After winding, each stator slot still has an open mouth toward the rotor and holds two coils that may belong to different phases. Design the piece that shuts the mouth and separates those coils.

Position from the motor's axis, measured along the neighbouring teeth, which are 5.8 mm wide and 30° apart: the liner's lips end 22.62 mm out, with a gap of 2.4 mm between them. The liner is 0.32 mm thick on the tooth sides, and its bottom lies at radius 33.58. The coils begin 23.5 mm out and leave a lane 2.1 mm wide between them. The stack is 48 mm long and the liners stand 1 mm out at each end.

The piece must go in from one end past finished coils. It lives at up to 140 °C. Twelve a motor, 240,000 a year.

Both jobs fit one T-shaped section: a foot across the mouth and a fin between the coils. A constant section can be extruded in PET, of a grade for this heat, and cut to length. Separate mouth strips and phase dividers would double the number of pieces to insert.

The foot is 0.6 mm thick, which leaves 0.28 mm to the first turns. It bends slightly to follow both tooth tips, and laps each liner lip by about 1.4 mm, so no straight path leads from wire to steel. It has 0.2 mm of play beside the liner, and the fin stops 0.2 mm short of the slot's bottom, so the piece slides.

The fin is also 0.6 mm thick and has 0.75 mm free on each side in the coils' lane. Rounded corners spare the enamel. A length of 52 mm carries the barrier 1 mm past the liner at both ends.

CAD program (CadQuery, mm):

```python
"""Slot wedge. It slides in after winding. Its foot shuts the mouth and laps the liner's lips, 2.8 of creepage from coil to iron; its fin parts the two phases."""

import cadquery as cq
from math import cos, radians, sin, tan

TEETH = 12
TOOTH_PITCH = 360 / TEETH
SHEET_T = 0.5
SHEETS = 96
STACK_L = SHEETS * SHEET_T
TOOTH_W = 5.8
TIP_X = 22.3  # back of the tooth tip
YOKE_R = 33.9
LINER_T = 0.32
WEDGE_T = 0.6
WEDGE_PLAY = 0.2
WEDGE_OVER = 2


def slope(angle):
    return tan(radians(angle))


def in_slot(x, y):
    """A point that is measured along and across a tooth, seen from the slot beside it, which lies along +x."""
    a = radians(-TOOTH_PITCH / 2)
    return x * cos(a) - y * sin(a), x * sin(a) + y * cos(a)


def beside_lane(x, lane):
    """How far from a tooth's middle, at x along it, a lane of this width in the middle of the slot begins."""
    return x * slope(TOOTH_PITCH / 2) - lane / 2 / cos(radians(TOOTH_PITCH / 2))


under, over, end = TIP_X + LINER_T, TIP_X + LINER_T + WEDGE_T, TOOTH_W / 2 + LINER_T + WEDGE_PLAY
half = [in_slot(under, end), in_slot(over, end), in_slot(over, beside_lane(over, WEDGE_T)), (YOKE_R - LINER_T - WEDGE_PLAY, -WEDGE_T / 2)]
wedge = (
    cq.Workplane("XY")
    .polyline([in_slot(under, beside_lane(under, 0)), *half, *[(x, -y) for x, y in half[::-1]]])
    .close()
    .extrude(STACK_L + 2 * WEDGE_OVER)
    .edges("|Z")
    .fillet(0.25)
)

result = wedge
```
